We need a post that holds the top plate of a small racing quadcopter 24 mm above the plate that carries its boards. Four go in each frame, 6,000 a year.

Take the lower end as datum.

- Below, it stands on a round metal seat 6 mm across. An M3 screw enters by 6 mm.
- Above, at 24 mm, a 2 mm laminate plate lies on it, and another M3 screw enters by 6 mm. Each screw pulls about 1,500 N.
- At the front, a soft sleeve with a 5.9 mm bore slides down over the post and must be gripped near both ends.
- At the rear, a soft collar with a 5.8 mm bore is gripped near the top only. Its upper 1.2 mm closes in to a 5.0 mm hole, and this lip must be trapped under the plate.

The same post serves front and rear. Assemblers run it onto its screw with their fingers. It must be light and withstand crashes and damp.

A round post with a thread in each end is lathe work. It is turned from aluminium 7075-T6 bar, knurled, tapped at both ends and anodised against damp.

Two knurled bands, each 4.5 mm long and 6 mm across, grip the soft sleeves and give fingers a hold. Between them the post is relieved to 5.4 mm, so a sleeve drags on one band only until it reaches the second.

The top 1.2 mm is a neck of 5.2 mm. Its shoulder supports the rear collar's lip, and the plate above shuts the lip in. At the front the neck does no harm, so one part serves all four places.

Each thread is 8 mm deep for 6 mm of screw, and a 2.5 mm bore runs right through. The neck's end ring is the most heavily pressed place: 1,500 N on 10.6 mm² is about 140 MPa, well within this alloy.

The part in CadQuery (millimetres):

```python
"""Standoff. Two knurled bands, a neck at the top, and an M3 thread in each end."""

from math import cos, degrees, pi, radians, sin, tan
import cadquery as cq

M3 = 3
M3_PITCH = 0.5
POST_LENGTH, POST_D, POST_WAIST = 24, 6, 5.4
KNURL_LENGTH, KNURL_RUN_OUT, POST_CHAMFER = 4.5, 1, 0.2  # a band at each end
KNURL_TEETH, KNURL_HELIX, KNURL_DEPTH, KNURL_LAND = 16, 30, 0.3, 0.15  # DIN 82 RGE 1.0: pointed diamonds
NECK_D, NECK_LENGTH, NECK_CHAMFER = 5.2, 1.2, 0.1  # over the upper band, whose shoulder carries the rear collar's lip
POST_THREAD = 8  # depth at each end

r, waist, neck, core = POST_D / 2, POST_WAIST / 2, NECK_D / 2, (M3 - M3_PITCH) / 2
shoulder, run, c = POST_LENGTH - NECK_LENGTH, KNURL_LENGTH + KNURL_RUN_OUT, POST_CHAMFER
half = pi * r / KNURL_TEETH - KNURL_LAND / 2
twist = degrees((run + 2 * c) * tan(radians(KNURL_HELIX)) / r)

# The groove flanks form a star: roots inside the post, crests outside it
step, slope = pi / KNURL_TEETH, half / KNURL_DEPTH
root = r - KNURL_DEPTH + 0.02
crest = slope * root / (slope * cos(step) - sin(step))
star = [
    ((crest if i % 2 else root) * cos(i * step), (crest if i % 2 else root) * sin(i * step))
    for i in range(2 * KNURL_TEETH)
]

post = (
    cq.Workplane("XZ")
    .polyline([(0, 0), (r - c, 0), (r, c), (r, KNURL_LENGTH), (waist, run), (waist, shoulder / 2), (0, shoulder / 2)])
    .close()
    .revolve(360, (0, 0, 0), (0, 1, 0))
)
for hand in (1, -1):
    teeth = cq.Workplane("XY").workplane(offset=-c).polyline(star).close().twistExtrude(run + 2 * c, hand * twist)
    grooves = cq.Workplane("XY").workplane(offset=-c).circle(POST_D).extrude(run + 2 * c).cut(teeth)
    post = post.cut(grooves)
post = post.mirror("XY", (0, 0, shoulder / 2), union=True)

post = post.union(
    cq.Workplane("XY")
    .workplane(offset=shoulder)
    .circle(neck)
    .extrude(NECK_LENGTH)
    .faces(">Z")
    .edges()
    .chamfer(NECK_CHAMFER)
)
post = post.faces(">Z").workplane(origin=(0, 0, 0)).hole(2 * core)
for end in ("<Z", ">Z"):  # tapped M3
    post = post.faces(end).workplane(origin=(0, 0, 0)).cskHole(M3, M3 + 2 * c, 90, POST_THREAD)

result = post
```
